Copper loses its grip when warm, so a copper bus-bar jaw needs something behind it to keep its two leaves pressed on the bar. Datum: the back of the jaw's root, at its middle.

- Jaw: a U, 17.5 mm wide, 21 mm across outside. Its sides run straight to 6.2 mm forward, then curve and lean in at 13 degrees. At 45.5 mm forward each outer face is 2 mm from centre; just beyond, it curves outward.
- Two M3 studs, 8.5 mm apart along the width, stand 6.5 mm out of the root's back. They must also take 7 mm conical washers, 0.7 mm high, and 2.4 mm nuts.
- A bar moves each leaf out 1.3 mm at that point, or 2.3 mm if off centre. These sizes are with the leaves 0.4 mm apart at the grip; with no bar in, the spring shuts that gap, 0.2 mm a side.
- Force there: 25 to 30 N a side on a centred bar, and 10 N or more with the jaw shut.
- The next pole is 50.8 mm away; keep 20 mm of air between like parts.
- Yearly need: 15,000.

The force must outlast warm copper, so this is a second U, in spring steel 17.5 x 1.2 mm, held on the same studs as the jaw. With its 1.2 mm root, the washer and the nut, the studs still show 2.2 mm of thread.

It is formed annealed, then hardened, and phosphated because electroplating could embrittle it. The root corners have a 4.8 mm inside radius, four thicknesses.

The sides stand 0.8 mm clear of the jaw and lean in at 14.2 degrees, steeper than the copper, so only the tips bear, 45.5 mm forward and next to the grip.

Each leaf has a stiffness of about 10 N/mm. Bent 2 degrees further than it sits, it presses with about 12 N when the jaw is shut and 28 N on a centred bar. Off centre it reaches 38 N and, inside the root bend, 38 x 46 / 4.2 x 1.08 = 449 MPa, modest for hardened spring steel.

At 25 mm across, it leaves 25.8 mm of air to the next pole.

The model, in OpenSCAD:

```openscad
// Backing spring, drawn as it sits when the jaw's leaves are 0.4 mm apart at the grip; form each leaf 2 degrees further in.
// Origin: the middle of the back of the jaw's root.

$fn = 96;

STRAP_W = 12.7;
JAW_W = 17.5;
JAW_T = 1.5;
JAW_ROOT_R = 2.5;
JAW_WALL = 2.2;
KNEE_R = 20;
JAW_TAPER = 13;
STUD_X = [-4.25, 4.25];  // from the jaw's middle; two studs clamp jaw and spring square on the copper strap that lies inside the jaw's root
STUD_HOLE = 3.2;
SPRING_T = 1.2;
SPRING_ROOT_R = 4.8;
SPRING_TAPER = 14.2;
SPRING_LEAF = 35.5;
ROOT_FLAT = STRAP_W + 0.3;  // the strap stays off the bends of the jaw's root
JAW_INSIDE = ROOT_FLAT / 2 + JAW_ROOT_R;
KNEE_Z = JAW_T + JAW_ROOT_R + JAW_WALL;
TIP_RISE = KNEE_R * sin(SPRING_TAPER) + SPRING_LEAF * cos(SPRING_TAPER);
TIP_Y = JAW_INSIDE - KNEE_R + (KNEE_R + JAW_T) / cos(JAW_TAPER) - TIP_RISE * tan(JAW_TAPER);
SPRING_INSIDE = TIP_Y + SPRING_LEAF * sin(SPRING_TAPER) + KNEE_R * (1 - cos(SPRING_TAPER));

eps = 0.01;

function arc(centre, r, from, to, steps = 24) =
    [for (i = [0 : steps])
        let (a = from + (to - from) * i / steps)
        centre + r * [cos(a), sin(a)]];

// One face of the bent strip, from the middle to the tip, d outside the inner face.
function strip_face(d) = concat(
    [[0, -d]],
    arc([SPRING_INSIDE - SPRING_ROOT_R, SPRING_ROOT_R], SPRING_ROOT_R + d, -90, 0),
    arc([SPRING_INSIDE - KNEE_R, KNEE_Z], KNEE_R + d, 0, SPRING_TAPER),
    [[SPRING_INSIDE - KNEE_R, KNEE_Z]
        + (KNEE_R + d) * [cos(SPRING_TAPER), sin(SPRING_TAPER)]
        + SPRING_LEAF * [-sin(SPRING_TAPER), cos(SPRING_TAPER)]]
);

// Side view of the spring, with its underside at y = -SPRING_T.
module strip_section() {
    inner = strip_face(0);
    outer = strip_face(SPRING_T);
    half = concat(outer, [for (i = [len(inner) - 1 : -1 : 0]) inner[i]]);
    polygon(half);
    mirror([1, 0]) polygon(half);
}

difference() {
    rotate([90, 0, 90])
        linear_extrude(JAW_W, center = true)
            strip_section();
    for (x = STUD_X)
        translate([x, 0, -SPRING_T - eps])
            cylinder(d = STUD_HOLE, h = SPRING_T + 2 * eps);
}
```
